- In a hand-tightened vacuum coupling, this part passes the nut's push to an O-ring without twisting it.
- Datum: the end face of the coupling's body (316L), flat between 31.2 and 33.1 mm diameter.
- Below the datum: a counterbore 30.9 across and 5 deep, with a conical sealing floor that must not be touched. The ring, 25.07 x 2.62, lies in it with its top 2.88 down.
- Through the middle: a tube of 25.4 ± 0.13, entered from above, metal or glass.
- Above: a nut whose lip has a 25.8 opening. Its thread, 33.5 inside, must pass over this part. At full travel, at most 3 mm may remain between datum and lip.
- Motion: 0.62 mm of squeeze at 500 N is estimated to seal. A solid stop must follow by 0.95 mm and bear 2,740 N.
- Air side, 150 °C bakes, no zinc or grease. 600 a year.

The travel sets the shape: a nose to press the ring, and a collar to stop it. The ring's top is 2.88 mm down, so a 3.7 mm nose gives 0.82 mm of travel before the collar lands. That is 0.2 mm beyond the sealing squeeze, and the nose stays 1.3 mm above the counterbore's floor.

The nose is 30.8 mm across, guided with 0.1 mm of play, and flat so that it pushes the ring straight down. The collar is 33.2 mm: wide enough to land on the body, small enough for the nut's thread to pass. Inside its broken edge it bears on 79 mm², so 2,740 N gives 35 MPa. It is 2.3 mm thick.

The bore is 25.65 mm, which passes the largest tube. A 15 degree lead-in, 1.5 mm long, catches the tube's end, and 0.2 mm chamfers keep edges off rubber and glass.

I turn it from 316L bar, finishing the nose and the collar's underside together, because the distance between them sets the stop.

CAD program (CadQuery, mm):

```python
"""Sleeve, nose down. Heights run up from the nose's end; the collar's underside, at 3.7, lands on the body's end face."""

from math import radians, tan
import cadquery as cq

EDGE = 0.2  # broken edges
TUBE_D = 25.4
SOCKET_D = TUBE_D + 0.25
GLAND_D = 30.9
LEAD_ANGLE = 15  # lead-in for the tube, to the axis
NOSE_L = 3.7  # hand-tight on a tube the collar is still clear of the body; it lands only against overtightening
NOSE_D, COLLAR_D, COLLAR_T = GLAND_D - 0.1, 33.2, 2.3
SLEEVE_L = NOSE_L + COLLAR_T
SLEEVE_LEAD = 1.5
SLEEVE_MOUTH = SOCKET_D + 2 * SLEEVE_LEAD * tan(radians(LEAD_ANGLE))

# half section: radius, height
profile = [
    (SOCKET_D / 2 + EDGE, 0),
    (NOSE_D / 2 - EDGE, 0),
    (NOSE_D / 2, EDGE),
    (NOSE_D / 2, NOSE_L),
    (COLLAR_D / 2 - EDGE, NOSE_L),
    (COLLAR_D / 2, NOSE_L + EDGE),
    (COLLAR_D / 2, SLEEVE_L - EDGE),
    (COLLAR_D / 2 - EDGE, SLEEVE_L),
    (SLEEVE_MOUTH / 2, SLEEVE_L),
    (SOCKET_D / 2, SLEEVE_L - SLEEVE_LEAD),
    (SOCKET_D / 2, EDGE),
]

sleeve = cq.Workplane("XZ").polyline(profile).close().revolve(360, (0, 0), (0, 1))

result = sleeve
```
